A prosthetic thumb has two hinges, and the same axle should serve both.

In each, a nylon inner part, 21.9 or 21.2 mm wide, has a 4.5 mm bore and must hold the axle fast. Two nylon cheeks outside it turn on the axle. Their holes are 4.62 and their outer faces 28 apart. The cheeks must not spread or walk off the ends, yet must stay free to turn. Screw heads may stand out at the sides.

In one hinge a metal housing also hangs on the axle inside, by two eyes with 4.6 mm holes, centred 4.25 mm to either side of the middle.

Worst load: 300 N from the cheeks, half on each, taken by those eyes. The hinge swings about 60°. Sweat reaches it. A clinic must be able to take it apart. 200 a year.

Three fits on one diameter decide the size. At 4.55 mm the axle is pressed into the 4.5 bore with 0.05, runs in the cheeks with 0.07 play, and passes the eyes with 0.05. A plain cylinder does all of it, so it is turned from bar, in stainless 303 because of the sweat.

It is 28.3 long, 0.3 more than the cheeks measure over their faces. Each end is tapped M3, 7 mm deep. A button-head screw clamps on the end of the axle, not on the nylon, so the cheeks are held in and still turn. The screws also let a clinic take the hinge apart.

Each cheek puts 150 N about 8.2 mm outside its eye. That is 1.23 N m, or 133 MPa in the solid middle, about half the yield of 303. The threaded holes end before the eyes' centres, and the stress in the hollow part is no higher. Chamfers of 0.25 start it into the bore.

The part in CadQuery (millimetres):

```python
"""Thumb axle."""

import cadquery as cq

BUSH_CHAMFER = 0.25
AXLE_TAP = 7
THUMB_W = 28
AXLE_D, AXLE_L, AXLE_PRESS = 4.5, THUMB_W + 0.3, 0.05
PITCHES = {1.6: 0.35, 2: 0.4, 2.5: 0.45, 3: 0.5}  # ISO metric coarse


def turned(*profile):
    """A solid of revolution about z, from (diameter, z) points."""
    return (
        cq.Workplane("XZ")
        .polyline([(d / 2, z) for d, z in profile])
        .close()
        .revolve(360, (0, 0, 0), (0, 1, 0))
    )


def drilled(d, depth):
    """Depth of the core hole under a thread."""
    return round(depth + 1.7 * PITCHES[d], 1)


def tapped(d, depth):
    """A blind tapped hole with its core hole and the drill's point."""
    core, deep = d - PITCHES[d], drilled(d, depth)
    return turned((0, -1), (d, -1), (d, depth), (core, depth), (core, deep), (0, deep + 0.3 * core))


tap = tapped(3, AXLE_TAP).translate((0, 0, -AXLE_L / 2))

axle = (
    cq.Workplane("XY")
    .cylinder(AXLE_L, (AXLE_D + AXLE_PRESS) / 2)
    .edges("%CIRCLE")
    .chamfer(BUSH_CHAMFER)
    .cut(tap)
    .cut(tap.mirror("XY"))
)

result = axle
```
